- The opening through which a drone's water tank is filled by hose or can.
- Datum: the tank's flat shoulder, at the centre of a 50 mm hole. The wall there is HDPE, 4 mm thick. It must be tight for good, without a gasket that can be lost.
- Cap: M60 × 3 inside, 14 mm of thread, then a 5 mm relief. Its flat seal is 2 mm thick and should be squeezed to 1.6 mm with the cap's lower edge 15.6 mm above the shoulder.
- The neck's brim sets the water level. Inside, the tank's roof is 54 mm above the shoulder, and must keep air under its breather.
- A wall rises 44 mm behind the centre.
- No pressure. 120 a year.

A joint with no gasket on an HDPE tank means a weld, and HDPE only welds to itself. So the neck is HDPE too, turned from rod, which suits 120 a year better than a mould. A round flange, 68 mm across and 4 mm thick, can be spun onto the shoulder. A spigot of 49.8 mm drops into the hole and centres it while it spins.

The cap and its squeezed seal put the brim 33 mm up: 15.6 + 19 - 1.6. That leaves 21 mm of air below the roof.

The M60 × 3 thread runs from 12 mm up to the brim, with a lead-in, so all 14 mm of the cap's thread engages. Below it the neck drops to 56 mm, where the threading tool runs out. The bore is 45 mm, which leaves a wall of 5.5 mm there.

The model, in build123d:

```python
"""Filler neck. Spin-welded to the tank's shoulder; M60 x 3."""

from build123d import *

TANK_T = 4
FILLER_D = 60
FILLER_BORE = 45
FILLER_H = 33
FILLER_FLANGE_D = 68
FILLER_FLANGE_T = 4
FILLER_HOLE, WELD_PLAY = 50, 0.2  # a spigot locates the neck in the tank's wall


def section(points):
    """Half the section of a round piece: (diameter, z) all round."""
    return Plane.XZ * Face(Wire.make_polygon([(d / 2, z) for d, z in points]))


FILLER_OUTLINE = [(FILLER_D - 4, FILLER_H), (FILLER_D, FILLER_H - 2), (FILLER_D, FILLER_FLANGE_T + 8), (FILLER_D - 4, FILLER_FLANGE_T + 8), (FILLER_D - 4, FILLER_FLANGE_T), (FILLER_FLANGE_D, FILLER_FLANGE_T), (FILLER_FLANGE_D, 0)]

with BuildPart() as neck:
    revolve(section([(FILLER_BORE, FILLER_H), *FILLER_OUTLINE, (FILLER_HOLE - WELD_PLAY, 0), (FILLER_HOLE - WELD_PLAY, -TANK_T), (FILLER_BORE, -TANK_T)]), Axis.Z)

result = neck.part
```
